The liquid tank of a spraying drone holds 10 L of crop chemicals and lifts straight out. Take x from the middle, y rearward, z up from the floor. It hangs on two beams whose tops are at z 426 and inner faces at x ±88, with rollers reaching in to ±83. Foam pads guide it at y -82 and y 79. The canopy ahead slopes forward from y -86, z 451 to y -161, z 576; a battery stands behind y 85. The floor must stay above z 200. A 16 mm coupling plug, in a welded boss that needs a 20 mm hole, points down at (0, -65), z 436, into a socket 28 mm wide fixed ahead. A hose inside the tank feeds it from a strainer in the drain fitting. A spring catch on each beam has its nose at x ±79, y ±25, z 382 and should press the tank down. The filler takes a 104 mm screw cap and must be easy to pour into; the drain fitting needs a 32 mm hole. 2,000 a year.

HDPE stands up to crop chemicals, and a hollow body this size is blown, here with a 2.5 mm wall. A column 164 mm wide drops between the rollers with 1 mm a side. Above them the tank spreads into a shoulder that rests on the beams' tops and holds much of the liquid. Its front face lies 2 mm off the canopy. I estimate 11 L, to be tested by filling.

The coupling sits in a groove up the front, 76 mm wide and 33 mm deep. The mould therefore opens front from back, so the groove draws without a slide. Each side has a 4.5 mm notch with a 45° lower flank, on which the catch presses down and from which it can slip.

The neck leans 14° forward, away from the battery, for pouring. The floor falls 18 mm to a sump at z 214, from which the hose draws, so little is left behind. The drain and coupling holes are drilled after blowing.

The part in CadQuery (millimetres):

```python
"""Tank."""

import math
import cadquery as cq

SIDES = (1, -1)
FINE_DRAFT = 0.6
BEAM_X = 103
BEAM_Z = 401
BEAM_W = 30
BEAM_H = 50
BEAM_TOP = BEAM_Z + BEAM_H / 2
TUB_BACK = -86
TUB_RIM = 447
CANOPY_PEAK = (0, -161, 576)
SKIRT = 4
ROLLER_X = BEAM_X - BEAM_W / 2
LEAF_AT = (25, 18)
LEAF_T = 0.5
LEAF_R = 2
LEAF_TOP = 4
LEAF_RUNS = [(9, 0), (27, 8), (7.5, 45), (5.5, -55)]
TANK_WALL, TANK_ROUND = 2.5, 7  # the wall
COLUMN_HALF, COLUMN_FRONT, COLUMN_BACK, COLUMN_CHAMFER, COLUMN_FOOT, SUMP_Z, SUMP_Y = 82, -82, 80, 22, 232, 214, 6
GROOVE_HALF, GROOVE_DEPTH, GROOVE_TOP = 38, 33, 436
TANK_STEP, TANK_TAIL = (-12, 596), (COLUMN_BACK, 562)
SCOOP_FRONT, SCOOP_Z, SCOOP_DEPTH = -58, 496, 9  # the sunk facet in each side of the shoulder
NECK_AT = (0, -99, 603)
NECK_TILT = 14
NECK_D = 104
NECK_HEIGHT = 44
SUMP_HOLE = 32
COUPLING_HOLE = 20
COUPLING_Y = -65
NOTCH_DEPTH, NOTCH_FRONT, NOTCH_FLOOR = 4.5, -36, 1.5  # for the catches, behind the beams


def slope(angle):
    return math.tan(math.radians(angle))


def polar(r, angle):
    return r * math.cos(math.radians(angle)), r * math.sin(math.radians(angle))


def facing(origin, normal):
    return cq.Plane(cq.Vector(origin), None, cq.Vector(normal))


def shifted(plane, distance):
    """The plane moved along its normal."""
    return facing(plane.origin + plane.zDir * distance, plane.zDir)


def reverse(plane):
    return facing(plane.origin, plane.zDir * -1)


def facet(a, b, c):
    """The plane through three corners that run anticlockwise seen from outside."""
    a, b, c = cq.Vector(a), cq.Vector(b), cq.Vector(c)
    return facing(a, (b - a).cross(c - a))


def upright(a, b, z, lean=0):
    """The wall through the plan line a to b at height z, outside to the right; a positive lean tips it inward at the top."""
    along = (cq.Vector(*b) - cq.Vector(*a)).normalized()
    return facing((*a, z), (along.y, -along.x, slope(lean)))


def above(z):
    return facing((0, 0, z), (0, 0, -1))


def below(z):
    return facing((0, 0, z), (0, 0, 1))


def symmetric(*planes):
    return [facing((s * p.origin.x, p.origin.y, p.origin.z), (s * p.zDir.x, p.zDir.y, p.zDir.z)) for s in SIDES for p in planes]


def faceted(planes, inset=0, ends=()):
    """What lies inside all the planes, each moved in by inset, and inside the ends as they stand."""
    body = cq.Workplane("XY").box(900, 900, 1100).translate((0, 0, 250))
    for plane in [*(shifted(p, -inset) for p in planes), *ends]:
        body = body.cut(cq.Workplane(plane).rect(4000, 4000).extrude(2000))
    return body


def height_on(plane, x, y):
    return plane.origin.z - ((x - plane.origin.x) * plane.zDir.x + (y - plane.origin.y) * plane.zDir.y) / plane.zDir.z


CANOPY_BACK = facet((1, TUB_BACK, TUB_RIM + SKIRT), (-1, TUB_BACK, TUB_RIM + SKIRT), CANOPY_PEAK)


def leaf_corners():
    """The middle line of a tank catch, as (x, z) from its screws; x points into the beam."""
    corners = [cq.Vector(-LEAF_T / 2, LEAF_TOP)]
    for length, lean in LEAF_RUNS:
        corners.append(corners[-1] + cq.Vector(*polar(length, -90 - lean)))
    return corners


NECK = cq.Plane(cq.Vector(NECK_AT), cq.Vector(1, 0, 0), cq.Vector(0, -polar(1, NECK_TILT)[1], polar(1, NECK_TILT)[0]))
TANK_SLOPE = facet((0, *TANK_STEP), (1, *TANK_STEP), (0, *TANK_TAIL))
FUNNEL = [
    *symmetric(facet((30, 1, SUMP_Z), (COLUMN_HALF, 0, COLUMN_FOOT), (30, 0, SUMP_Z))),
    facet((1, SUMP_Y - 30, SUMP_Z), (0, COLUMN_FRONT, COLUMN_FOOT), (0, SUMP_Y - 30, SUMP_Z)),
    facet((0, SUMP_Y + 30, SUMP_Z), (0, COLUMN_BACK, COLUMN_FOOT), (1, SUMP_Y + 30, SUMP_Z)),
]


def column_walls(z=0, lean=0):
    h, c = COLUMN_HALF, COLUMN_CHAMFER
    corners = [(-h + c, COLUMN_FRONT), (h - c, COLUMN_FRONT), (h, COLUMN_FRONT + c), (h, COLUMN_BACK - c), (h - c, COLUMN_BACK), (-h + c, COLUMN_BACK)]
    front, *sides, back = [upright(a, b, z, lean) for a, b in zip(corners, corners[1:])]
    return [front, back, *symmetric(*sides)]


def tank_core():
    r, depth = TANK_ROUND, COLUMN_FRONT + GROOVE_DEPTH
    column = faceted([*column_walls(), *FUNNEL, above(SUMP_Z), below(480)], r)
    sides = symmetric(
        facet((118, 0, BEAM_TOP), (118, 1, BEAM_TOP), (128, 0, 448)),
        facet((131, -78, 457), (124, 70, 457), (110, -78, 520)),
        facet((110, -78, 520), (106, 70, 520), (66, -78, 606)),
        facet((130, -82, 457), (66, -100, 603), (76, -146, 558)),
        upright((124, 67), (88, COLUMN_BACK), 0),
    )
    shoulder_ends = [reverse(shifted(CANOPY_BACK, 2)), column_walls()[1], above(BEAM_TOP), facing((0, 45, BEAM_TOP), (0, slope(24), -1)), NECK]
    top = (
        faceted([*sides, *shoulder_ends], r)
        .cut(faceted([reverse(TANK_SLOPE), facing((0, *TANK_STEP), (0, -1, -0.6))], -r))
        .cut(faceted([reverse(column_walls()[0]), below(470), shifted(CANOPY_BACK, 2)], -r))
    )
    corners = [(GROOVE_HALF, COLUMN_FRONT), (GROOVE_HALF - 10, depth - 11), (12, depth), (-12, depth)]
    *walls, back = zip(corners, corners[1:])
    groove_walls = []
    for z, lean in ((0, 0), (GROOVE_TOP - 4, 45)):
        groove_walls += [*symmetric(*(upright(*wall, z, lean) for wall in walls)), upright(*back, z, lean)]
    groove = faceted([*groove_walls, below(GROOVE_TOP)], -r)
    flare = faceted([*column_walls(BEAM_TOP - 4, -45)[2:], *column_walls()[:2], *sides, above(BEAM_TOP - 20), below(480)], r)
    floor = facet((110 - SCOOP_DEPTH, -78, 520), (106 - SCOOP_DEPTH, 70, 520), (66 - SCOOP_DEPTH, -78, 606))
    scoop = faceted([reverse(floor), facing((110, SCOOP_FRONT, 520), (-0.8, -1, -0.45)), facing((112, 0, SCOOP_Z), (-1, -0.05, -1.3))], -r)
    return column.union(top).union(flare).cut(groove).cut(scoop).cut(scoop.mirror("YZ")).solids()


def catch_notch(grow=0):
    # In the column's left side. A catch's nose lies on its lower flank; its upper one rises with the mould's draft
    (_, ramp), (_, tail) = LEAF_RUNS[2:]
    bend = LEAF_R + LEAF_T / 2
    centre = leaf_corners()[-2] + cq.Vector(*polar(bend / polar(1, (ramp - tail) / 2)[0], -(ramp + tail) / 2))
    lower = shifted(facing((ROLLER_X + centre.x, 0, BEAM_Z + LEAF_AT[1] + centre.y), (-1, 0, -1)), LEAF_R + LEAF_T)
    x = COLUMN_HALF - NOTCH_DEPTH
    corner = (x, NOTCH_FRONT, height_on(lower, x, 0) + NOTCH_FLOOR)
    flanks = [facing(corner, (-1, 0, 0)), lower, facing(corner, (-1, -slope(NECK_TILT + FINE_DRAFT), 1)), facing(corner, (-1, -1, 0))]
    return faceted(flanks, -grow, [facing((ROLLER_X, 0, 0), (1, 0, 0)), facing((0, COLUMN_BACK, 0), (0, 1, 0))])


def tank_body(inset=0):
    foot = NECK_D / 2 - inset
    neck = (
        cq.Workplane(cq.Plane(NECK.origin, NECK.xDir, NECK.yDir * -1))
        .polyline([
            (0, -12),
            (foot + 4 + 0.6 * inset, -12),
            (foot + 4 + 0.6 * inset, -inset),
            (foot, 4 - 0.4 * inset),
            (foot, NECK_HEIGHT + inset),
            (0, NECK_HEIGHT + inset),
        ])
        .close()
        .revolve(360, (0, 0, 0), (0, 1, 0))
    )
    # the core grown by the rounding, filled to its outer skin
    skins = tank_core().shell(TANK_ROUND - inset).shells().vals()
    outer = max(skins, key=lambda skin: skin.BoundingBox().DiagonalLength)
    notch = catch_notch(inset)
    return cq.Workplane(obj=cq.Solid.makeSolid(outer)).union(neck).cut(notch).cut(notch.mirror("YZ"))


def make_tank():
    """Along its neck, from the neck's foot."""
    sump_hole = cq.Workplane("XY", origin=(0, SUMP_Y, SUMP_Z - 2)).circle(SUMP_HOLE / 2).extrude(8)
    coupling_hole = cq.Workplane("XY", origin=(0, COUPLING_Y, GROOVE_TOP - 2)).circle(COUPLING_HOLE / 2).extrude(8)
    tank = tank_body().cut(tank_body(TANK_WALL)).cut(sump_hole).cut(coupling_hole)
    return cq.Workplane(obj=tank.val().moved(cq.Location(NECK).inverse))


result = make_tank()
```
